A router's table is pushed by a screw that runs in the middle of the bed, under a cover. This part carries the push from the nut out to both sides, where uprights take it to the table.

Datum: the screw's axis.
- Nut housing with its shim: top at +46 mm, 120 mm across by 60 mm along the travel; four M8 screws at ±45 mm across and ±18 mm along.
- Two uprights, 20 mm thick, centred at ±336 mm, stand on the part and are cut to suit.
- The bed's tubes limit it to ±356 mm below +65 mm.
- Fixed drive parts reach +40 mm, and the cover hangs to +80 mm at its edges. Within ±140 mm of the middle it is raised, and stays above +105 mm.
- 4.05 kN peak along the travel, at the axis.
- The shim's seat must be parallel to the uprights' tops.
- 20 a year.

The thrust acts below the part, so it twists it as well as pushing it. With about 60 mm from the axis to the bar's middle, the moment is 4,050 x 0.060 = 243 Nm, half to each side.

A 200 x 30 mm flat bar handles this. It twists about 0.25 mrad between nut and upright, which is 0.015 mm at the screw. Plain bar also keeps the height low: it fits between the drive parts and the cover with 5 mm at each.

The length is 692 mm. Its ends are flush with the uprights' outer faces and clear the bed's tubes by 10 mm.

The bar is sawn and welded to its uprights. Only then is it drilled, and a seat milled across its underside, 126 mm wide and 1 mm deep, so that welding can't spoil the seat's parallelism. Four 9 mm holes take the nut's screws, whose heads reach +83 mm under the cover's raised middle, and two more at ±200 mm hold the bar down for milling.

The part in FreeCAD (millimetres):

```python
"""Carrier bar. x runs along the travel and y across; z = 0 is the bar's top face, 75 mm above the screw's axis."""

import FreeCAD as App
import Part
from FreeCAD import Vector

CLEAR = {3: 3.4, 4: 4.5, 5: 5.5, 6: 6.6, 8: 9, 10: 11, 12: 13.5}


def grid(us, vs):
    return [(u, v) for u in us for v in vs]


def corners(u, v):
    return grid((-u, u), (-v, v))


NUT_HALF = 60
X_NUT_BOLTS = corners(45, 18)
CARRIER_CLAMPS = grid([0], (-200, 200))
CARRIER = (200, 692, 30)
SHIM_SEAT = 1


def cuboid(x, y, z):
    return Part.makeBox(x[1] - x[0], y[1] - y[0], z[1] - z[0], Vector(x[0], y[0], z[0]))


def span(size, middle=0):
    return middle - size / 2, middle + size / 2


def dots(spots, d):
    return [Part.makeCylinder(d / 2, CARRIER[2] + 2, Vector(x, y, -CARRIER[2] - 1)) for x, y in spots]


SHIM_LANE = 2 * NUT_HALF + 6

bar = cuboid(span(CARRIER[0]), span(CARRIER[1]), (-CARRIER[2], 0))
bar = bar.cut(dots([(z, y) for y, z in X_NUT_BOLTS] + CARRIER_CLAMPS, CLEAR[8]))
bar = bar.cut(cuboid(span(CARRIER[0]), span(SHIM_LANE), (-CARRIER[2], SHIM_SEAT - CARRIER[2])))

result = bar.removeSplitter()
Part.show(result)
```
